A toy robot of about 0.5 kg shuffles on two of these feet, each of which can carry the whole weight and stays level while the leg above rocks 8 degrees each way. From a point on the floor on the foot's centreline (y back, z up), 3 mm steel pins cross at y = -7 and y = 8, both at z = 34: the first reaches 22.5 mm to each side into the leg's bosses, which start at 20.1 mm, and the second holds a hanging bar's hub 15.8 mm wide. Rollers 12 mm across stand at y = -35 and y = 31 on 2 mm axles that float 1.2 mm forward in a separate sole, where each one's ratchet, 5.25 mm in radius and 4.2 to 6.2 mm to the left of the centreline, must lock. Two 2.3 mm tapping screws come up through the sole, 15 mm to the left at y = -27 and 16 mm to the right at y = 11.5; 200,000 feet are needed a year.

I mould the foot in ABS as a hollow shell with 1.6 mm walls, open below, where the sole closes it 5 mm above the floor. The rollers' places set its length, 49 mm ahead of the datum and 41 mm behind.

Both pins are pressed into 2.96 mm holes through the side walls. These holes lie across the mould's pull, so a slide on each side forms them. Two inner cheeks stand 0.2 mm off each end of the bar's hub and keep it central, and the roof is open there for the bar to swing.

Ribs reach down to the tops of the axles, so the weight goes straight from shell to roller. Ahead of each ratchet stands a fixed tooth 1.4 mm thick. It is 0.45 mm clear at rest, so the 1.2 mm float brings the ratchet into it. Two bosses take the sole's screws.

The part in FreeCAD (millimetres):

```python
"""Foot."""

import math
import FreeCAD as App
import Part
from FreeCAD import Vector

WALL = 1.6
DRAFT = 1
PRESS = 0.04
PILOT_D = 1.85
BOSS_D = 4.3
ANKLE_Z = 34
HIP_Y, LINK_Y = -7, 8  # hip and ankle lie ahead of the centre of mass and the parallel bar behind it, so the weight takes up their play
ANKLE = (HIP_Y, ANKLE_Z)
LINK = (LINK_Y, ANKLE_Z)
FOOT_X = 29.5
PIN_D = 3
AXLE_D = 2
LINK_X = 21.6
SOLE_Z, FOOT_Z = (1.6, 3.2), 5  # the sole's floor, and its rim
FOOT = [(FOOT_Z, 23.9, -48, 40.8, -12), (10.5, 23.6, -45.6, 39.8, -12), (16, 23.1, -40.3, 36.5, -11), (20.5, 21.9, -34, 32, -9), (24.5, 19.6, -29, 27, -6),
        (28, 18.9, -24.5, 22.6, -4), (32, 18.2, -19.7, 18.3, -1), (37, 16.3, -16.8, 16.2, 0), (41, 14, -14.3, 14, 0)]
FOOT_FULL = 3.2, 2.75  # heel, toe
ROLLER_Y = (-35, 31)
ROLLER_D = 12
TYRE_W = 8
RATCHET_R = 5.25
SOLE_SCREWS = [(15, -27), (-16, 11.5)]


def rect(u0, u1, v0, v1, radius=0):
    return [(u, v, radius) for u, v in ((u0, v0), (u1, v0), (u1, v1), (u0, v1))]


def both(half):
    """A symmetric outline from its half."""
    return [*half, *((-c[0], *c[1:]) for c in half[::-1] if c[0])]


def outline(corners, height, inset=0):
    """A closed wire at that height through corners (u, v) or (u, v, radius), moved inward by inset."""
    points = [Vector(c[0], c[1], height) for c in corners]
    hand = math.copysign(1, sum(a.x * b.y - a.y * b.x for a, b in zip(points, points[1:] + points[:1])))
    ends = []
    for k, corner in enumerate(corners):
        come = (points[k] - points[k - 1]).normalize()
        go = (points[(k + 1) % len(points)] - points[k]).normalize()
        turn = math.atan2(come.cross(go).z, come.dot(go))
        at = points[k] + Vector(-come.y - go.y, come.x + go.x, 0) * (hand * inset / (1 + math.cos(turn)))
        if len(corner) > 2 and corner[2]:
            radius = max(corner[2] - inset * math.copysign(1, turn * hand), 0.2)
            reach = radius * math.tan(abs(turn) / 2)
            ends.append((at - come * reach, at + (go - come).normalize() * (radius / math.cos(turn / 2) - radius), at + go * reach))
        else:
            ends.append((at,))
    edges = []
    for here, after in zip(ends, ends[1:] + ends[:1]):
        if len(here) > 1:
            edges.append(Part.Arc(*here).toShape())
        edges.append(Part.LineSegment(here[-1], after[0]).toShape())
    return Part.Wire(edges)


def slab(corners, start, end, draft=DRAFT):
    """An outline extruded from start to end, narrowing by the draft (widening if that is negative)."""
    inset = abs(end - start) * math.tan(math.radians(draft))
    return Part.makeLoft([outline(corners, start), outline(corners, end, inset)], True, True)


def rod(centre, diameter, start, end, draft=0.5):
    """A boss or hole of that diameter at start, narrowing toward end by the draft (widening if that is negative)."""
    radius = diameter / 2
    return Part.makeCone(radius, radius - (end - start) * math.tan(math.radians(draft)), end - start, Vector(*centre, start))


def spline(points, first, last):
    """A cubic spline through points at the parameters 0, 1, 2 and so on, with the derivatives first and last at its ends."""
    n = len(points) - 1
    steps = [(first, 0.0)]
    for k in range(1, n):
        before, c = steps[-1]
        c = 1 / (4 - c)
        steps.append((((points[k + 1] - points[k - 1]) * 3 - before) * c, c))
    slopes = [last]
    for g, c in reversed(steps):
        slopes = [g - slopes[0] * c, *slopes]
    after = [p + m * (1 / 3) for p, m in zip(points, slopes)]
    before = [p - m * (1 / 3) for p, m in zip(points, slopes)]
    poles = [points[0], after[0], *(after[k] * 2 - before[k + 1] for k in range(1, n)), before[n], points[n]]
    curve = Part.BSplineCurve()
    curve.buildFromPolesMultsKnots(poles, [4] + [1] * (n - 1) + [4], [float(k) for k in range(n + 1)], False, 3)
    return curve.toShape()


def section(z, x0, x1, y0, y1, n, mid):
    """The outline at height z: x0 to x1 wide at mid, y0 to y1 long. n: 2 an ellipse, 6 nearly square, (rear, front)."""
    x, half, edges = (x0 + x1) / 2, (x1 - x0) / 2, []
    for high, power in zip((y1 - mid, y0 - mid), n):
        turns = [k * math.pi / 400 for k in range(401)]
        rise = [abs(math.sin(t)) ** (2 / power) if 0 < k < 400 else 0 for k, t in enumerate(turns)]
        fine = [(x + half * math.copysign(abs(math.cos(t)) ** (2 / power), math.cos(t)), mid + high * r) for t, r in zip(turns, rise)]
        run = [0]
        for a, b in zip(fine, fine[1:]):
            run.append(run[-1] + math.dist(a, b))
        points = [fine[0]]
        for k in range(1, 12):
            s = run[-1] * k / 12
            i = sum(r <= s for r in run) - 1
            points.append([a + (b - a) * (s - run[i]) / (run[i + 1] - run[i]) for a, b in zip(fine[i], fine[i + 1])])
        points.append(fine[-1])
        way = Vector(0, math.copysign(run[-1] / 12, high), 0)
        edges.append(spline([Vector(p[0], p[1], z) for p in points], way, way * -1))
    return Part.Wire(edges)


def even(rows):
    """Rows at even steps, on curves that pass through the given ones and never overshoot them."""
    flat = [(*r[:5], *r[5], r[6]) for r in rows]
    steps = [math.hypot(b[0] - a[0], max(abs(v - u) for u, v in zip(a[1:5], b[1:5]))) for a, b in zip(flat, flat[1:])]
    rates = [[(v - u) / h for u, v in zip(a, b)] for a, b, h in zip(flat, flat[1:], steps)]
    slopes = [rates[0], *([2 * p * q / (p + q) if p * q > 0 else 0 for p, q in zip(a, b)] for a, b in zip(rates, rates[1:])), rates[-1]]
    out, count = [], max(round(sum(steps) / 5), 14)
    for i in range(count):
        s, k = i * sum(steps) / (count - 1), 0
        while k < len(steps) - 1 and s > steps[k]:
            s, k = s - steps[k], k + 1
        t, h = s / steps[k], steps[k]
        r = [(1 + 2 * t) * (1 - t) ** 2 * a + t * (1 - t) ** 2 * h * p + t * t * (3 - 2 * t) * b + t * t * (t - 1) * h * q
             for a, b, p, q in zip(flat[k], flat[k + 1], slopes[k], slopes[k + 1])]
        out.append((*r[:5], (r[5], r[6]), r[7]))
    return out


def laid(rows, wall):
    if wall:
        def slope(k, i):
            a, b = rows[max(k - 1, 0)], rows[min(k + 1, len(rows) - 1)]
            return (b[i] - a[i]) / (b[0] - a[0])

        rows = [(r[0], *(r[i] + wall * math.hypot(1, slope(k, i)) * (1 if i % 2 else -1) for i in range(1, 5)), *r[5:]) for k, r in enumerate(rows)]
    if wall > 0:
        rows = [(rows[0][0] - 0.3, *rows[0][1:]), *rows[1:-1], (rows[-1][0] + 0.3, *rows[-1][1:])]
    return even(rows)


def body(rows, wall=0.0):
    """A smooth solid up through rows (z, x0, x1, y0, y1, n, mid). With a wall it is the room inside, which runs past open ends;
    a negative wall gives the skin of raised panels."""
    return Part.makeLoft([section(*r) for r in laid(rows, wall)], True, False, False, 8)


def raised(skin, *prisms):
    """The panels of a larger skin that lie in the prisms."""
    return [panel for prism in prisms for panel in skin.common(prism).Solids]


def foot_body(wall=0):
    """The loft runs on past both rims, and is cut back to them."""
    below, above = ([3 * a - 2 * b for a, b in zip(*pair)] for pair in (FOOT[:2], FOOT[:-3:-1]))
    loft = body([(z, -half, half, toe, heel, FOOT_FULL, mid) for z, half, toe, heel, mid in (below, *FOOT, above)], wall)
    low, high = FOOT_Z - (wall > 0), FOOT[-1][0] + (wall > 0)
    return loft.common(Part.makeBox(120, 120, high - low, Vector(-60, -60, low))).Solids[0]


def ankle_holes():
    return [Part.makeCylinder((PIN_D - PRESS) / 2, 120, Vector(-60, *at), Vector(1, 0, 0)) for at in (ANKLE, LINK)]


cheek, axle_z = FOOT_X - LINK_X + 0.2, ROLLER_D / 2
ribs = [slab(rect(s * cheek, s * (cheek + WALL), -30, 30), ANKLE_Z - 4, 45, -0.5) for s in (1, -1)]
ribs += [rod(at, BOSS_D, SOLE_Z[1] + 2, 45, -0.5) for at in SOLE_SCREWS]
for y in ROLLER_Y:  # ribs bear on the axles, and one of them backs the fixed tooth ahead of each ratchet
    ribs += [slab(rect(s * 7.2, s * 8.7, y - ahead, y + 2.2 if y < 0 else 40), axle_z + AXLE_D / 2, 45, -0.5) for s, ahead in ((1, RATCHET_R + 1), (-1, 3))]
    ribs.append(slab(rect(TYRE_W / 2 + 0.7, 9.2, y - RATCHET_R - 1.85, y - RATCHET_R - 0.45), axle_z, 45, -0.5))

room = foot_body(WALL)
room = room.fuse(slab(rect(-cheek - 0.5, cheek + 0.5, 0, LINK_Y + 4.2), ANKLE_Z, 45)).removeSplitter()  # the parallel bar swings in it
room = room.cut(ribs)

foot = foot_body()
bars = [slab(rect(-11.8, 11.8, y, y + 12, 1.2), top - 6, top) for y, top in ((-44.1, 15.4), (-36.8, 21.2))]
instep = slab(both([(7, -23.4, 14), (14, -17, 1), (14, -10)]), 20, 32.2)
toe_cap = Part.Face(outline([(-60, 0), (-10, 0), (-14, 20.5, 3), (-21.5, 22, 6), (-27, 27.8), (-60, 27.8)], -30)).extrude(Vector(0, 0, 60))
toe_cap = toe_cap.transformed(App.Placement(Vector(0, 0, 0), App.Rotation(Vector(1, 1, 1), 120)).toMatrix())  # drawn in y and z
foot = foot.fuse(raised(foot_body(-0.6), toe_cap, instep)).removeSplitter()
foot = foot.fuse(raised(foot_body(-1.2), *bars)).removeSplitter()
foot = foot.cut(room)
foot = foot.cut(ankle_holes())
foot = foot.cut([rod(at, PILOT_D, SOLE_Z[1] + 1, 16) for at in SOLE_SCREWS])

result = foot.removeSplitter()
Part.show(result)
```
